The front lift crank of a mower's cutting deck turns on a 16 mm pin through the side plate. Your part houses its two bushes and stands fast in the steel plate; 800 a year.

All distances run inboard from the plate's outer face. The plate is 4 mm thick with a 28.2 mm hole. The inner crank's face lies at 49.3 mm. A flanged bush goes in at each end: 22 mm outside, 13 mm deep, with a 3 mm flange 28 mm across; leave 0.3 mm of play at the inner crank. The bushes' bore is 16 mm long with the flange. A 25 mm square tube runs along the plate's inside, its top 7 mm below the pivot's axis, and may be notched for you. An actuator loads the pin with 1.5 kN at 23 mm, and the crank swings 42°.

The length follows from the crank: 49.3 less 0.3 of play and a 3 mm flange leaves 46 mm. That also puts the actuator's line at mid-length, so each bush takes 750 N, or 750 / (16 × 16) = 2.9 MPa, which suits plain bronze.

I turn it from 32 mm S235 bar, which welds well. A spigot 28 mm across and 4 mm long fits the plate's hole, and the shoulder behind it squares the boss to the plate before welding. The wall is 5 mm round the bushes and 3 mm at the spigot.

At 32 mm across, the boss sinks 9 mm into the notched tube. Weld there holds it well inboard of the plate, so the thin plate doesn't carry the pin's tilt alone. The bore is 22 mm right through, so both seats are cut in one setting and line up. Its ends are chamfered 0.5 mm to start the bushes.

The model, in build123d:

```python
"""Front boss."""

from build123d import *

PLATE = 4
PIVOT_BOSS_D = 32
SPIGOT_D = 28
FRONT_BOSS_L = 46
BUSH_D = 22
UP = (Align.CENTER, Align.CENTER, Align.MIN)
length = FRONT_BOSS_L

with BuildPart() as boss:
    Cylinder(SPIGOT_D / 2, PLATE, align=UP)
    with Locations((0, 0, PLATE)):
        Cylinder(PIVOT_BOSS_D / 2, length - PLATE, align=UP)
    Hole(BUSH_D / 2)
    rims = boss.edges().filter_by(GeomType.CIRCLE).group_by(Axis.Z)
    chamfer(rims[0] + rims[-1], 0.5)

result = boss.part
```
